When a power supply slides into its steel bay, this spring must bond the case to the bay's roof, which passes 2.0 to 2.2 mm above the cover. It sits on a web of the 0.8 mm steel cover, 8.5 mm long in the sliding direction, between two slots 5.0 mm wide: the front one 1.2 mm long, the rear one 2.5. The cover ends 6.4 mm ahead of the front slot, the bay's edge drags over the spring at each insertion, and with two in each unit 400,000 are needed a year.

The roof's height varies by 0.2 mm, so the contact must follow it and stay elastic. An arch over the web, 2.5 mm high, is pressed by 0.3 to 0.5 mm. Its 40° slopes end 1.6 mm above the cover in a rounded crest. The bay's edge meets this crest where it slopes by 23 to 30°, and rides up from either direction.

It is stamped from phosphor bronze strip, 0.08 thick and 4.4 wide, in a progressive die; the tight bends have an inner radius of twice the thickness. Both ends go down through the slots and point outward under the cover. As the arch flattens they slide further under, so it isn't clamped at its feet. The front end reaches 4 mm past its slot and goes in first; the rear one reaches only 0.8, so that it can be pressed in afterwards. With 0.26 mm of play at each edge, the web keeps the spring in place both ways.

CAD program (OpenSCAD, mm):

```openscad
// Earthing spring, in its place in the case: x from its middle, y rearward with the web at WEB_Y,
// z up from the case's underside with the cover's top at HEIGHT.

$fn = 96;

HEIGHT = 38.1;
SHEET = 0.8;
ROOF_Z = HEIGHT - SHEET;
FINGER_W = 4.4;
FINGER_RISE = 2.5;
FINGER_SLOPE = 40;
SPRING_T = 0.08;
WEB_Y = [30.8, 39.3];
FINGER_SLOTS = [1.2, 2.5];
FINGER_PLAY = 0.3;
FINGER_HOOKS = [4, 0.8];

fore = WEB_Y[0];
aft = WEB_Y[1];
half = SPRING_T / 2;
slope = FINGER_SLOPE;
under = ROOF_Z - half;
over = HEIGHT + half / cos(slope);
knee = over - FINGER_PLAY * tan(slope);
peak = over + (aft - fore) / 2 * tan(slope);
arch = [
    [fore - FINGER_SLOTS[0] - FINGER_HOOKS[0], under],
    [fore - FINGER_PLAY, under],
    [fore - FINGER_PLAY, knee],
    [(fore + aft) / 2, peak],
    [aft + FINGER_PLAY, knee],
    [aft + FINGER_PLAY, under],
    [aft + FINGER_SLOTS[1] + FINGER_HOOKS[1], under]
];
tight = 2.5 * SPRING_T;
crest = (peak + half - HEIGHT - FINGER_RISE) / (1 / cos(slope) - 1);
radii = [tight, tight, crest, tight, tight];
headings = [0, 90, slope, -slope, -90, 0];

// Points along bend i, shifted to the left of the centre line.
function bend(i, shift) =
    let (
        start = headings[i],
        end = headings[i + 1],
        turn = sign(end - start),
        middle = (start + end) / 2,
        reach = turn * radii[i] / cos((end - start) / 2),
        centre = arch[i + 1] + reach * [-sin(middle), cos(middle)],
        r = shift - turn * radii[i],
        steps = ceil($fn * abs(end - start) / 360)
    )
    [for (k = [0 : steps])
        let (a = start + (end - start) * k / steps)
        centre + r * [-sin(a), cos(a)]];

// One face of the strip, from the fore hook to the aft one.
function face(shift) = concat(
    [[arch[0][0], under + shift]],
    [for (i = [0 : len(radii) - 1]) each bend(i, shift)],
    [[arch[len(arch) - 1][0], under + shift]]
);

function reversed(points) = [for (i = [len(points) - 1 : -1 : 0]) points[i]];

module profile() {
    polygon(concat(face(half), reversed(face(-half))));
}

module spring() {
    rotate([90, 0, 90])
        linear_extrude(height = FINGER_W, center = true)
            profile();
}

spring();
```
